- One of three arms that reach behind a gear and pull it off its shaft. 60,000 a year.
- Datum: the jaw's pivot, an 8 mm bolt between two links 12 mm apart with 9 mm end radii. The links run 45 mm back from it, about 20° or more inward of the jaw. "Ahead" is toward the work.
- The gear's back face bears about 68 mm ahead of the pivot and 19 mm inward of it, with 14.8 kN along the jaw and about 1.2 kN outward. Only 15 mm is free behind the gear.
- Behind the pivot, the end of a 12 mm wide lug pushes the jaw outward with up to about 9 kN. It lies 41 to 50 mm back, from 6 mm outside the pivot to 10 mm inside.
- At this reach the jaw tilts from 11° inward to 7° outward in work.
- The same piece must also give 20 mm more reach, a shorter reach of about 55 mm, and an outward hook for bores.
- Oily, damp, gets dropped.

Bending rules this piece. It is 42CrMo4, drop forged lying flat, hardened to about 45 HRC and plated. Forging allows a bar 10.5 mm thick between hooks 18 and 16 mm wide, where plate would be as thick as the hooks all along.

About 48 mm ahead of the pivot the bar is some 14 mm deep and sees about 930 MPa, against a yield near 1,280.

The tail that bears on the lug ends in the short hook, facing the other way, so turning the jaw end for end brings it into use. Both faces are alike, so the jaw can be turned over for bores. Two 8.2 mm holes, 20 mm apart, give the two reaches, in bosses faced to 12 mm.

Each hook's seat is milled with a 3 mm throat radius and undercut 15°, more than the outward tilt, so the toe's edge bites. The long toe is about 6.5 mm thick at its root, and either hook needs about 12 mm behind the gear.

The model, in FreeCAD:

```python
"""Jaw."""

import math

import FreeCAD as App
import Part
from FreeCAD import Vector

DRAFT = 5  # of the forging's walls
PIVOT_HOLE = 8.2  # running fit on an M8 bolt
STOCK = 1  # forged on where the links bear, then milled off
LINK_GAP = 12  # thickness of the lugs and of the jaws' bosses
CHAMFER = 0.5  # at the mouths of the holes
JAW_HOLES = (0, -20)  # short and long reach; in the long one the screw stops 9 short of the hooks, and a spacer ends the pull
BAR_T, JAW_EDGE = 10.5, 1.5
BOSS_D, BOSS_TOP_D, BOSS_SHOULDER = 16, 13, 4
HOOK_WIDTHS = (18, 16)  # the long end's and the short end's
RAMPS = [(62, 0), (-52, -40)]  # where the bar starts to widen to each hook, and the slant of that line, which clears the links
RAMP_L, RAMP_FOOT_R, RAMP_CREST_R = 5, 10, 2
TAIL = [(-67, -0.5), (-18, -9.5)]  # bears on the end of the lug, and runs on into a swell round the two holes
BELLY = [(1, -9.5), (40, -7.5), (67.5, -13)]
LONG_TOE = [(65.5, -19.5), (73.5, -19.5)]
BACK = [(79.5, -4.5), (35, 9), (-12, 9), (-34, 8.5), (-55, 11.5)]
SHORT_TOE = [(-53.5, 18.5), (-61, 18.5)]
HEEL_R, THROAT_R, TOE_R, SWELL_R, BACK_R = 7, 3, 2.4, 20, 40
THROATS = [(69.3, -13.5), (-57, 12)]  # the corner of the seat that is milled across each hook
SEAT_W, SEAT_R = 10, 3
UNDERCUT = 15  # of both seats: at every spread the toe's edge bites, and the work meets no ramp

ORIGIN, X_AXIS, Y_AXIS, Z_AXIS = Vector(0, 0, 0), Vector(1, 0, 0), Vector(0, 1, 0), Vector(0, 0, 1)


def lines(points):
    """Straight edges from point to point."""
    return [
        Part.LineSegment(Vector(*start), Vector(*end)).toShape()
        for start, end in zip(points, points[1:])
    ]


def arc(points):
    """An arc through three points."""
    return Part.Arc(*[Vector(*point) for point in points]).toShape()


def left(edge, parameter):
    """The unit normal to the left of an edge in the XY plane."""
    tangent = edge.tangentAt(parameter)
    return Vector(-tangent.y, tangent.x, 0)


def rounded(outline, points, radius):
    """The outline with its corners at these points rounded."""
    outline = list(outline)
    for point in points:
        corner = Vector(*point)
        i = next(
            i for i, edge in enumerate(outline)
            if edge.valueAt(edge.FirstParameter).isEqual(corner, 1e-6)
        )
        before, after = outline[i - 1], outline[i]
        u, v = before.LastParameter, after.FirstParameter
        offset = math.copysign(radius, left(before, u).cross(left(after, v)).z)
        centre = corner
        for _ in range(20):  # Newton's method, to the point that lies the radius away from both edges
            m, n = left(before, u), left(after, v)
            a = offset - (centre - before.valueAt(u)).dot(m)
            b = offset - (centre - after.valueAt(v)).dot(n)
            step = Vector(a * n.y - b * m.y, b * m.x - a * n.x, 0)
            centre = centre + step * (1 / m.cross(n).z)
            u, v = before.Curve.parameter(centre), after.Curve.parameter(centre)
        middle = centre + (corner - centre).normalize() * radius
        fillet = Part.Arc(before.valueAt(u), middle, after.valueAt(v)).toShape()
        outline[i - 1] = before.Curve.toShape(before.FirstParameter, u)
        outline[i] = after.Curve.toShape(v, after.LastParameter)
        outline = outline[:i] + [fillet] + outline[i:]
    return outline


def drafted(outline, height):
    """A smooth counterclockwise outline raised to this height, its walls leaning inward by the draft."""

    def section(z):
        inset = z * math.tan(math.radians(DRAFT))
        edges = []
        for foot in outline:
            first, last = foot.FirstParameter, foot.LastParameter
            start, middle, end = [
                foot.valueAt(t) + left(foot, t) * inset + Vector(0, 0, z)
                for t in (first, (first + last) / 2, last)
            ]
            if isinstance(foot.Curve, Part.Line):
                edges.append(Part.LineSegment(start, end).toShape())
            else:
                edges.append(Part.Arc(start, middle, end).toShape())
        return Part.Wire(edges)

    return Part.makeLoft([section(0), section(height)], True, True)


def faces_up(face):
    """Whether the face looks upward rather than sideways or down."""
    u0, u1, v0, v1 = face.ParameterRange
    return face.normalAt((u0 + u1) / 2, (v0 + v1) / 2).normalize().z > 0.5


def jaw_forging():
    """One half from the parting upward, then its mirror image."""
    outline = (
        lines(TAIL + BELLY[:1])
        + [arc(BELLY)]
        + lines(BELLY[-1:] + LONG_TOE + BACK[:1])
        + [arc(BACK[:3]), arc(BACK[2:])]
        + lines(BACK[-1:] + SHORT_TOE + TAIL[:1])
    )
    outline = rounded(outline, [TAIL[0], BACK[0]], HEEL_R)
    outline = rounded(outline, [BELLY[-1], BACK[-1]], THROAT_R)
    outline = rounded(outline, LONG_TOE + SHORT_TOE, TOE_R)
    outline = rounded(outline, [TAIL[-1], BELLY[0]], SWELL_R)
    outline = rounded(outline, [BACK[2]], BACK_R)
    forging = drafted(outline, max(HOOK_WIDTHS) / 2 + STOCK)

    for (x, slant), width in zip(RAMPS, HOOK_WIDTHS):  # the bar is thinner than its hooks
        foot, crest = (0, BAR_T / 2), (math.copysign(RAMP_L, x), width / 2)
        start = (-1.5 * x, width)
        above = lines(
            [start, (-1.5 * x, BAR_T / 2), foot, crest, (x, width / 2), (x, width), start]
        )
        above = rounded(above, [foot], RAMP_FOOT_R)
        above = rounded(above, [crest], RAMP_CREST_R)
        cutter = Part.Face(Part.Wire(above)).extrude(Vector(0, 0, 2 * abs(x)))
        cutter = cutter.translated(Vector(0, 0, -abs(x)))
        cutter = cutter.rotated(ORIGIN, X_AXIS, 90).rotated(ORIGIN, Z_AXIS, slant)
        forging = forging.cut(cutter.translated(Vector(x, 0, 0)))
    forging = forging.removeSplitter()

    side = [face for face in forging.Faces if faces_up(face)]
    walls = [face for face in forging.Faces if not faces_up(face)]
    wall_edges = [edge for face in walls for edge in face.Edges]
    rim_edges = [
        edge for face in side for edge in face.Edges
        if any(edge.isSame(other) for other in wall_edges)
    ]
    forging = forging.makeFillet(JAW_EDGE, rim_edges)

    shoulder = (BOSS_D / 2 - BOSS_SHOULDER * math.tan(math.radians(DRAFT)), BOSS_SHOULDER)
    rim = (BOSS_TOP_D / 2, LINK_GAP / 2 + STOCK)
    profile = lines([(0, 0), (BOSS_D / 2, 0), shoulder, rim, (0, rim[1]), (0, 0)])
    profile = rounded(profile, [shoulder, rim], JAW_EDGE)
    boss = Part.Face(Part.Wire(profile)).revolve(ORIGIN, Y_AXIS, 360).rotated(ORIGIN, X_AXIS, 90)
    for x in JAW_HOLES:
        forging = forging.fuse(boss.translated(Vector(x, 0, 0)))
    forging = forging.removeSplitter()
    return forging.fuse(forging.mirror(ORIGIN, Z_AXIS)).removeSplitter()


jaw = jaw_forging()
mouth_r = PIVOT_HOLE / 2 + CHAMFER
for x in JAW_HOLES:  # faced bosses, and their holes
    for up in (1, -1):
        face = Vector(x, 0, up * LINK_GAP / 2)
        jaw = jaw.cut(Part.makeCylinder(BOSS_D / 2, 2 * STOCK, face, Vector(0, 0, up)))
        jaw = jaw.cut(Part.makeCone(mouth_r, 0, mouth_r, face, Vector(0, 0, -up)))
    jaw = jaw.cut(Part.makeCylinder(PIVOT_HOLE / 2, 2 * LINK_GAP, Vector(x, 0, -LINK_GAP)))
for throat, turn in zip(THROATS, (180, 0)):
    seat = Part.makeBox(SEAT_W, 2 * SEAT_W, 2 * max(HOOK_WIDTHS), Vector(0, 0, -max(HOOK_WIDTHS)))
    upright = [edge for edge in seat.Edges if abs(edge.tangentAt(edge.FirstParameter).z) > 0.5]
    seat = seat.makeFillet(SEAT_R, upright)
    jaw = jaw.cut(seat.rotated(ORIGIN, Z_AXIS, turn - UNDERCUT).translated(Vector(*throat)))

result = jaw.removeSplitter()
Part.show(result)
```
